We need one axle for all the free wheels of a tracked seabed crawler; in one place on each side it serves as a bare spacer.

It stands between two plastic plates or blocks whose facing sides are 125 mm apart. Each has a 20 mm bore, 8.5 mm deep, on the axle's line, and an M8 screw comes through from outside, reaching about 17 mm past the bottom of the axle's seat. The wheel turns on two polymer bushes of 30 mm bore, and measures 124 mm over their flanges. Their press fit in the wheel, cold and pressure together close the bushes by 0.15 mm, and silt gets in.

Worst load: 3.4 kN aft from the belt in hard reversing, with 2 kN upward from one side of the laden crawler on a single wheel. The axle doesn't turn. It lives in sea water to 3,000 m. Eight go into each machine, forty a year.

A still axle in silty bushes wants a surface that needs no coating, so it is turned from titanium grade 2 bar.

The body is 125 mm long between its shoulders, which set the plates apart and leave the wheel 1 mm of end play. Its diameter is 29.6 mm. That gives 0.4 mm of play in the bushes, of which 0.25 is left when press fit, cold and pressure have closed them.

At each end a spigot of 19.9 mm, 8 mm long, enters the plate's bore. The shoulder seats before the spigot touches bottom. M8 threads 22 mm deep take the end screws with room to spare.

The two loads together make 3.9 kN. Even at mid-span the bending moment is 3,900 × 125 / 4 = 122 N m, or 48 MPa, so the bush's bore sets the diameter and not strength. Both ends are alike, so it can't be fitted the wrong way round.

CAD program (build123d, mm):

```python
"""Fixed axle. For idlers and road wheels, and as a spacer"""

from build123d import *

LEFT, RIGHT = -1, 1
SIDES = {LEFT: "left", RIGHT: "right"}
UP = Vector(0, 0, 1)
UNDER = (Align.CENTER, Align.CENTER, Align.MAX)
PITCH = {3: 0.5, 4: 0.7, 5: 0.8, 6: 1, 8: 1.25, 10: 1.5}
TAP_DRILL = {3: 2.5, 4: 3.3, 5: 4.2, 6: 5, 8: 6.8, 10: 8.5}
LEAD = 0.8  # lead-in chamfer
SLIP = 0.1  # play of a spigot in its bore
WHEEL_ROOM = 125
AXLE_D, AXLE_SPIGOT, AXLE_THREAD = 30, (20, 8), 22
BUSH_PLAY = 0.4


def at(point, way=UP):
    """A place on a face whose outward normal is way."""
    return Location(Plane(origin=point, z_dir=way))


def half_section(corners):
    """The section of a turned piece, through corners (diameter, z) or (diameter, z, chamfer)."""
    plain = [Vector(c[0] / 2, 0, c[1]) for c in corners]
    points = []
    for k, (corner, p) in enumerate(zip(corners, plain)):
        neighbours = plain[k - 1], plain[(k + 1) % len(plain)]
        points += [p + (q - p).normalized() * corner[2] for q in neighbours] if len(corner) > 2 else [p]
    return Face(Wire.make_polygon(points))


def drill(spots, d, depth):
    with Locations(*spots):
        Cylinder(d / 2, depth, align=UNDER, mode=Mode.SUBTRACT)


def tap(spots, size, depth):
    """A blind thread, drilled two pitches deeper."""
    drill(spots, size, depth)
    drill(spots, TAP_DRILL[size], depth + 2 * PITCH[size])


JOURNAL = AXLE_D - BUSH_PLAY

end = WHEEL_ROOM / 2 + AXLE_SPIGOT[1]
half = [(0, end), (AXLE_SPIGOT[0] - SLIP, end, LEAD), (AXLE_SPIGOT[0] - SLIP, WHEEL_ROOM / 2), (JOURNAL, WHEEL_ROOM / 2, LEAD)]
with BuildPart() as axle:
    revolve(half_section(half + [(d, -z, *c) for d, z, *c in half[::-1]]), Axis.Z)
    tap([at((0, 0, s * end), (0, 0, s)) for s in SIDES], 8, AXLE_THREAD)

result = axle.part
```
